Inside a generator set's canopy, cables come down from a control box whose glands end 538 mm above the steel deck, and each of two bundles, 13.6 and 7.4 mm thick, needs a support that is fixed to the deck alone. The alternator rocks on rubber mounts, and its air inlet passes 61 mm from the support's cable side at the nearer place, so the cable must stay put even if someone pushes the support's top with 20 N. Cable ties hold the bundle at least every 120 mm; 600 supports are needed a year.

The support stands free on the deck, so stiffness decides its section. A flat strip 32 x 3 and 475 high would bend 20 x 475³ / (3 x 210,000 x 72) = 47 mm under the push, most of the way to the alternator. Folded into an angle of 32 x 32, the same sheet moves less than 1 mm.

I cut it from 3 mm S235, fold it once, weld its foot to the deck and powder coat it with the skid.

Four slots of 4 x 8 stand 120 apart, from 100 to 460 above the deck. Each leaves a bar 16 mm wide to the angle's free edge. A tie goes through the slot and round that edge, so one slot per tie is enough, and the bundle lies on the middle of the bar. The top ends 63 mm below the glands, which leaves the cable room to bend into line.

The model, in OpenSCAD:

```openscad
// Cable stay.

$fn = 96;
eps = 0.01;

TANK_T = 3;
CABLE_STAY_W = 32;
CABLE_STAY_H = 475;
CABLE_STAY_TIES = [460, 340, 220, 100];
TIE_BAR_W = 16;
TIE_SLOT = [4, 8];
TIE_SLOT_R = 1.5;

toe = TIE_BAR_W / 2;
heel = TIE_BAR_W / 2 - CABLE_STAY_W;

function arc(centre, radius, from, to, steps = $fn / 4) =
    [for (k = [0 : steps])
        let (a = from + (to - from) * k / steps)
        centre + radius * [cos(a), sin(a)]];

module oblong(size, radius) {
    offset(r = radius)
        square([size[0] - 2 * radius, size[1] - 2 * radius], center = true);
}

// The section of a folded sheet, with its outer corner at (heel, 0).
module folded(thickness) {
    inside = thickness;
    outside = inside + thickness;
    centre = [heel + outside, outside];
    polygon(concat(
        [[heel, CABLE_STAY_W]],
        arc(centre, outside, 180, 270),
        [[toe, 0], [toe, thickness]],
        arc(centre, inside, 270, 180),
        [[heel + thickness, CABLE_STAY_W]]
    ));
}

module stay() {
    difference() {
        linear_extrude(height = CABLE_STAY_H)
            folded(TANK_T);

        for (z = CABLE_STAY_TIES)
            translate([-toe - TIE_SLOT[0] / 2, TANK_T + eps, z])
                rotate([90, 0, 0])
                    linear_extrude(height = TANK_T + 2 * eps)
                        oblong(TIE_SLOT, TIE_SLOT_R);
    }
}

stay();
```
